- Holds four AA cells side by side on top of a robot car's platform. Cells are changed by hand, without tools, and must stay in while driving.
- Cells: up to 14.5 × 50.5 mm, alternately reversed, in series.
- Datum: midway between two M3 holes in the platform, 37.8 mm apart across the car.
- Room: 34 mm ahead of the datum, 31 mm behind it, 99 mm across. Screw heads must not touch the cells.
- Contacts: conical wire springs pressing up to 8 N on each cell, and 3 mm tubular rivets on the cells' axes. A rivet grips 2.5 mm in all, of which one spring wire or solder tag takes 0.5 mm. The left front rivet holds one of each. Three springs run on to the next cell's rivet, 15.3 mm away.
- Two 1.3 mm leads leave at the front.
- Volume: 20,000 a year.

The spring links set the bays 15.3 mm apart. With 0.7 mm dividers each bay is 14.6 mm wide or slightly more, just over the largest cell. The end walls stand 54 mm apart, which leaves 3.5 mm for the contacts, and are 2 mm thick so that wall and wire fill the rivet's 2.5 mm grip. The left front rivet clamps a tag as well, so its flange is sunk 0.5 mm into the wall.

Polypropylene suits the lips: four of them curl over the outer cells, and the largest cell springs them aside by about half a millimetre. The side walls otherwise end level with the cells' axes, so fingers can get under.

A small ramp above each plus rivet leads the cell's nub in. Ledges on the floor stop the link springs and the tags turning on their rivets. The front link passes the middle divider in a notch, and the two rear links run over the tops of theirs.

The screws are countersunk into the 1.7 mm floor, below the cells. The tray measures 58 × 63.2 × 15.3 mm. Openings in the floor under lips and ramps let the mould form these without lifters.

A cell put in the wrong way round can still make contact, as the plus rivet stands 0.98 mm out of the wall and the ramp only 0.9 mm; the other three then charge it, and it may leak or burst. So the floor of each bay has a + and a −, 5 mm across and sunk 0.3 mm, towards the ends where those poles belong. They lie 12 mm from the tray's middle, where the springs don't hide them.

The part in CadQuery (millimetres):

```python
"""Battery tray."""

import math
import cadquery as cq

M3_HOLE = 3.3
DRAFT = 0.6
SHUT_OFF = 4  # slope of faces where one mould half shuts on the other
LEAD_IN = 0.3
TRAY_L = 58
TRAY_W = 63.2
TRAY_H = 15.3
TRAY_FLOOR, TRAY_END, TRAY_SIDE, TRAY_CORNER = 1.7, 2, 1.2, 4
CELL_D, BAY_PITCH = 14.5, 15.3
DIVIDER_T, DIVIDER_LOW, DIVIDER_HIGH, DIVIDER_KNEE, LINK_GAP = 0.7, 5, 10.5, 19.5, 2.8
LIP_FROM, LIP_TO, LIP_R, LIP_ARC, LIP_BLEND = 6.6, 24.8, 8.8, 34, 1.5  # the largest cell springs the lips aside by 0.5
LINK_SLOT, LINK_SLOT_X = (1.5, 7), 1.4  # through the end wall, beside the divider that a link crosses
RAMP_W, RAMP_H, RAMP_FOOT = 3, 0.9, 2.9  # leads the cell's nub onto its plus eyelet
LEDGE_W, LEDGE_H, LEDGE_PLAY = 1.2, 1.4, 0.05  # ledges clock the springs and tags on their eyelets
TRAY_SCREW_PITCH = 37.8
TRAY_SCREW_SINK = 6.3
EYELET_D = 3
EYELET_HEAD = 4.5
EYELET_GRIP = 2.5
EYELET_RING_D = 8.4
TAG_T = 0.5
TAG_L = 6.5
TAG_ANGLE = 33
TAG_W = 3.5
WIRE = 0.6
COIL_BASE_R = 4.8
WIRE_BED = 0.1  # an eyelet clamps each spring's eye, which beds this far into its seat
LEAD_D = 1.3
MARK_L, MARK_W, MARK_SINK, MARK_Y = 5, 1, 0.3, 12  # polarity marks in the floor, between the screws and the springs
CELL_Z = TRAY_FLOOR + CELL_D / 2
BAY_XS = [(k - 1.5) * BAY_PITCH for k in range(4)]  # from the car's right to its left
TRAY_INSIDE = TRAY_L / 2 - TRAY_END
TAG_EYE_X = BAY_XS[3] - TAG_L * math.sin(math.radians(TAG_ANGLE))
TAG_EYE_Z = CELL_Z - TAG_L * math.cos(math.radians(TAG_ANGLE))
LINKS = [(0, 1), (1, -1), (2, 1)]  # bay and end wall of each spring that runs on to the next bay's eyelet
EYELETS = [(0, -1, TAG_T), *[(bay + 1, end, WIRE - WIRE_BED) for bay, end in LINKS], (3, -1, TAG_T + WIRE - WIRE_BED)]  # bay, end wall, what it clamps there
PLUS_CONTACTS = [(bay, end) for bay, end, _ in EYELETS[:-1]]
RAMP_Z = CELL_Z + RAMP_FOOT


def slope(height, degrees=DRAFT):
    return height * math.tan(math.radians(degrees))


def polar(radius, degrees):
    return cq.Vector(radius * math.cos(math.radians(degrees)), radius * math.sin(math.radians(degrees)))


def lead_in(diameter):
    """The chamfer of a bore whose mouth lies on z = 0 and looks down."""
    return cq.Solid.makeCone(diameter / 2 + LEAD_IN, diameter / 2, LEAD_IN)


def lip_centres():
    """The centres of a lip's curve and of its round end, as (x, z)."""
    centre = cq.Vector(TRAY_W / 2 - TRAY_SIDE - LIP_R, CELL_Z)
    return centre, centre + polar(LIP_R + TRAY_SIDE / 2, LIP_ARC)


def lip_windows():
    """The room under the four lips, open through the floor so that the mould can form them"""
    centre, end = lip_centres()
    tip = end - cq.Vector(TRAY_SIDE / 2, 0)
    return (
        cq.Workplane("XZ")
        .moveTo(centre.x + LIP_R, centre.y)
        .threePointArc(centre + polar(LIP_R, LIP_ARC / 2), centre + polar(LIP_R, LIP_ARC))
        .threePointArc(end + polar(TRAY_SIDE / 2, 180 + LIP_ARC / 2), tip)
        .lineTo(tip.x - slope(tip.y, SHUT_OFF), 0)
        .lineTo(centre.x + LIP_R + slope(CELL_Z), 0)
        .close()
        .extrude(-TRAY_L / 2)
        .intersect(lip_outline())
        .mirror("XZ", union=True)
        .mirror("YZ", union=True)
    )


def lip_outline():
    """One lip from the side, blended into the finger notch."""
    below, above, foot = slope(CELL_Z, SHUT_OFF), slope(TRAY_H - CELL_Z, SHUT_OFF), LIP_FROM - LIP_BLEND - 0.5
    return (
        cq.Workplane("YZ")
        .polyline([(foot - below, 0), (LIP_TO + below, 0), (LIP_TO - above, TRAY_H), (LIP_FROM + above, TRAY_H), (LIP_FROM, CELL_Z), (foot, CELL_Z)])
        .close()
        .extrude(TRAY_W)
        .edges("|X")
        .filter(lambda e: e.Center().z > CELL_Z - 0.1 and e.Center().y > LIP_FROM - 0.1)
        .fillet(LIP_BLEND)
    )


def wall_y(z):
    """The inside of the rear wall at a height."""
    return TRAY_INSIDE + slope(z - CELL_Z)


def along_walls(part, places):
    """Copies of a part drawn on the rear wall, one at each (x, end wall)."""
    copies = [part.val().moved(cq.Location((x, 0, 0), (0, 0, 1), 90 - 90 * end)) for x, end in places]
    return cq.Workplane(obj=cq.Compound.makeCompound(copies))


def ramp_windows():
    """The room under the four ramps, open through the floor like that under the lips"""
    sections = []
    for z in (0, RAMP_Z):
        flare, front = slope(RAMP_Z - z, SHUT_OFF), TRAY_INSIDE - RAMP_H
        depth = wall_y(RAMP_Z) + slope(RAMP_Z - z) - front + flare
        sections.append(cq.Workplane("XY", origin=(0, front - flare, z)).rect(RAMP_W + 2 * flare, depth, centered=(True, False)).val())
    window = cq.Workplane(obj=cq.Solid.makeLoft(sections))
    return along_walls(window, [(BAY_XS[bay], end) for bay, end in PLUS_CONTACTS])


def ledge(top):
    """A rib that stands on the floor against the rear wall."""
    return cq.Workplane("XY", origin=(0, TRAY_INSIDE, TRAY_FLOOR)).rect(LEDGE_W, 2 * LEDGE_H).extrude(top - TRAY_FLOOR, taper=DRAFT)


def end_wall(end, bay_x, z=CELL_Z):
    """A workplane on the outside of an end wall of the tray, looking in."""
    return cq.Workplane(cq.Plane(origin=(bay_x, end * TRAY_L / 2, z), xDir=(-1, 0, 0), normal=(0, -end, 0)))


half, (centre, lip_end) = TRAY_W / 2, lip_centres()
lips = (
    cq.Workplane("XZ")
    .moveTo(centre.x + LIP_R + TRAY_SIDE, centre.y)
    .threePointArc(centre + polar(LIP_R + TRAY_SIDE, LIP_ARC / 2), centre + polar(LIP_R + TRAY_SIDE, LIP_ARC))
    .threePointArc(lip_end + polar(TRAY_SIDE / 2, LIP_ARC + 90), centre + polar(LIP_R, LIP_ARC))
    .threePointArc(centre + polar(LIP_R, LIP_ARC / 2), centre + polar(LIP_R, 0))
    .close()
    .extrude(-TRAY_L / 2)
    .intersect(lip_outline())
    .mirror("XZ", union=True)
    .mirror("YZ", union=True)
)

side = [(TRAY_INSIDE + 1, 1), (TRAY_INSIDE + 1, DIVIDER_HIGH), (wall_y(DIVIDER_HIGH), DIVIDER_HIGH), (DIVIDER_KNEE, DIVIDER_LOW)]
foot, top = DIVIDER_T / 2 + slope(CELL_Z), DIVIDER_T / 2 - slope(TRAY_H - CELL_Z)
divider = (
    cq.Workplane("YZ")
    .polyline([*side, *[(-y, z) for y, z in side[::-1]]])
    .close()
    .extrude(DIVIDER_T, both=True)
    .intersect(
        cq.Workplane("XZ")
        .polyline([(-foot, 0), (foot, 0), (top, TRAY_H), (-top, TRAY_H)])
        .close()
        .extrude(TRAY_L, both=True)
    )
)

front, top = TRAY_INSIDE - RAMP_H, TRAY_H - 0.5
ramp = (
    cq.Workplane("YZ")
    .polyline([(front, RAMP_Z), (TRAY_INSIDE + 1, RAMP_Z), (TRAY_INSIDE + 1, top), (wall_y(top), top), (front, RAMP_Z + 0.5)])
    .close()
    .extrude(RAMP_W / 2, both=True)
)

side = [(half - slope(CELL_Z), 0), (half, CELL_Z), (half - slope(TRAY_H - CELL_Z), TRAY_H)]
tray = (
    cq.Workplane("XZ")
    .polyline([*side, *[(-x, z) for x, z in side[::-1]]])
    .close()
    .extrude(TRAY_L / 2, both=True)
    .edges("|Y and >Z")
    .fillet(TRAY_CORNER)
    .faces("<Y or >Y")
    .edges("not <Z")
    .fillet(0.6)
)
tray = tray.cut(
    cq.Workplane("XY", origin=(0, 0, CELL_Z))
    .rect(2 * (half - TRAY_SIDE), 2 * TRAY_INSIDE)
    .extrude(-CELL_D / 2, taper=DRAFT)
)
above = TRAY_H + 1
tray = tray.cut(  # the side walls end level with the cells' axes
    cq.Workplane("YZ")
    .polyline([(-TRAY_INSIDE, CELL_Z), (TRAY_INSIDE, CELL_Z), (wall_y(above), above), (-wall_y(above), above)])
    .close()
    .extrude(half + 1, both=True)
)
tray = tray.union(lips).cut(lip_windows())
for x in (-BAY_PITCH, 0, BAY_PITCH):
    tray = tray.union(divider.translate((x, 0, 0)))
tray = tray.union(along_walls(ramp, [(BAY_XS[bay], end) for bay, end in PLUS_CONTACTS]))
tray = tray.cut(ramp_windows())

# under each link's coil
tray = tray.union(along_walls(ledge(CELL_Z - COIL_BASE_R - WIRE / 2 - LEDGE_PLAY), [(BAY_XS[bay], end) for bay, end in LINKS]))
# a tag's tail lies between this and the floor
tag_ledge_x = TAG_EYE_X - (TAG_W + LEDGE_W) / 2 - LEDGE_PLAY
tray = tray.union(along_walls(ledge(TAG_EYE_Z + 1), [(tag_ledge_x, -1), (-tag_ledge_x, -1)]))

for end in (1, -1):  # a ring round each contact
    for x in BAY_XS:
        tray = tray.cut(end_wall(end, x).circle(EYELET_RING_D / 2).circle(EYELET_RING_D / 2 - 1).extrude(0.4))

tray = tray.cut(  # the front link passes the middle divider in a notch; the rear ones pass over theirs
    cq.Workplane("YZ")
    .polyline([(-wall_y(TRAY_H), TRAY_H), (-wall_y(DIVIDER_LOW), DIVIDER_LOW), (LINK_GAP - TRAY_INSIDE, DIVIDER_LOW), (LINK_GAP + 0.4 - TRAY_INSIDE, TRAY_H)])
    .close()
    .extrude(DIVIDER_T, both=True)
)
for bay, end in LINKS:
    tray = tray.cut(end_wall(end, BAY_XS[bay] + BAY_PITCH / 2 + LINK_SLOT_X).rect(*LINK_SLOT).extrude(TRAY_END + 1))
    tray = tray.cut(end_wall(end, BAY_XS[bay]).circle(1).extrude(TRAY_END + 1))
for bay, end, clamped in EYELETS:
    sink = round(TRAY_END + clamped - EYELET_GRIP, 2)
    wall = end_wall(end, BAY_XS[bay])
    tray = tray.cut(wall.circle(EYELET_D / 2 + 0.05).extrude(TRAY_END + 1))
    if sink:
        tray = tray.cut(wall.circle(EYELET_HEAD / 2 + 0.2).extrude(sink))
    tray = tray.cut(lead_in(EYELET_D + 0.1).moved(wall.plane.location * cq.Location((0, 0, sink))))
for x in (TAG_EYE_X, -TAG_EYE_X):  # ways out for the leads
    tray = tray.cut(end_wall(-1, x, TAG_EYE_Z).circle(LEAD_D / 2 + 0.2).extrude(TRAY_END + 1))

tray = (
    cq.Workplane("XY", origin=(0, 0, TRAY_FLOOR))
    .add(tray)
    .pushPoints([(-TRAY_SCREW_PITCH / 2, 0), (TRAY_SCREW_PITCH / 2, 0)])
    .cskHole(M3_HOLE, TRAY_SCREW_SINK, 90)
)

# a plus and a minus in each bay; the upright bar makes the plus
tray = tray.cut(
    cq.Workplane("XY", origin=(0, 0, TRAY_FLOOR))
    .pushPoints([(BAY_XS[bay], side * MARK_Y) for bay, _ in PLUS_CONTACTS for side in (1, -1)])
    .rect(MARK_L, MARK_W)
    .extrude(-MARK_SINK)
)
tray = tray.cut(
    cq.Workplane("XY", origin=(0, 0, TRAY_FLOOR))
    .pushPoints([(BAY_XS[bay], end * MARK_Y) for bay, end in PLUS_CONTACTS])
    .rect(MARK_W, MARK_L)
    .extrude(-MARK_SINK)
)

result = tray
```
